When a machine's mast is folded down to horizontal, this part stops it on one side. It sits on the inner face of a fixed 8 mm cheek. With the hinge axis as datum, the cheek ends 106 mm behind and 25 mm above, with an 8 mm corner radius. A 12 mm thick pad on the mast swings past within a 92.4 mm radius. Only its tongue reaches further, to 106 mm, and it arrives from below with its upper face level with the axis. The mast's side is 12.5 mm from the cheek, with the pad between them starting at the mast. The tongue pushes up with about 2 kN. Two per machine make 600 a year.

A small block welded to the cheek is enough, cut from 10 mm S235 plate. The 10 mm thickness leaves 2.5 mm to the mast's side and covers 9.5 mm of the pad's thickness.

Its lower face lies level with the hinge axis, where the tongue lands. Its front face is 94 mm behind the axis, just outside the pad's swing, and its rear face is flush with the cheek at 106 mm. That leaves 12 mm of contact, less 14 mm² where the weld's chamfers cut the rear corners: 2,000 / (12 × 9.5 − 14) = 20 N/mm². The block is 25 mm high and follows the cheek's top and its 8 mm corner, so the weld can run round those edges, clear of the pad. Square edges flush with the cheek's would leave no groove for a weld with 3 mm of throat, so the block's top, corner and rear edges have a 4 mm × 45° chamfer. It is on both sides, so that the same block fits the left and the right cheek. With 3 mm of throat over 25 mm alone, the weld then sees 27 N/mm² of shear. The push acts 5.2 mm from the cheek and, with the rear corners cut, also 5.2 mm in front of the weld's middle, which adds 2,000 × 5.2 / (3 × 25² / 6) = 33 N/mm² of bending and as much of twist. Together that makes √(33² + 3 × (27² + 33²)) = 81 N/mm², a third of S235's yield strength.

The part in FreeCAD (millimetres):

```python
"""Fold stop. The hinge axis is at x = 34, z = 719; +x points to the rear, +z up, and y = 0 is the middle of the thickness."""

import FreeCAD as App
import Part
from FreeCAD import Vector

HEAVY = 10
FOLD_Z = 719
FOLD_STOP_X = 128
CHEEK_REAR = 140
WELD_CHAMFER = 4

stop = Part.makeBox(CHEEK_REAR - FOLD_STOP_X, HEAVY, 25, Vector(FOLD_STOP_X, -HEAVY / 2, FOLD_Z))
stop = stop.makeFillet(8, [e for e in stop.Edges if e.CenterOfMass.x > CHEEK_REAR - 0.01 and e.CenterOfMass.z > FOLD_Z + 25 - 0.01])
# The top, corner and rear edges make room for the weld, on both sides so that the block fits either cheek
stop = stop.makeChamfer(WELD_CHAMFER, [e for e in stop.Edges if abs(e.CenterOfMass.y) > 1 and e.CenterOfMass.x > FOLD_STOP_X + 1 and e.CenterOfMass.z > FOLD_Z + 1])

result = stop
Part.show(result)
```
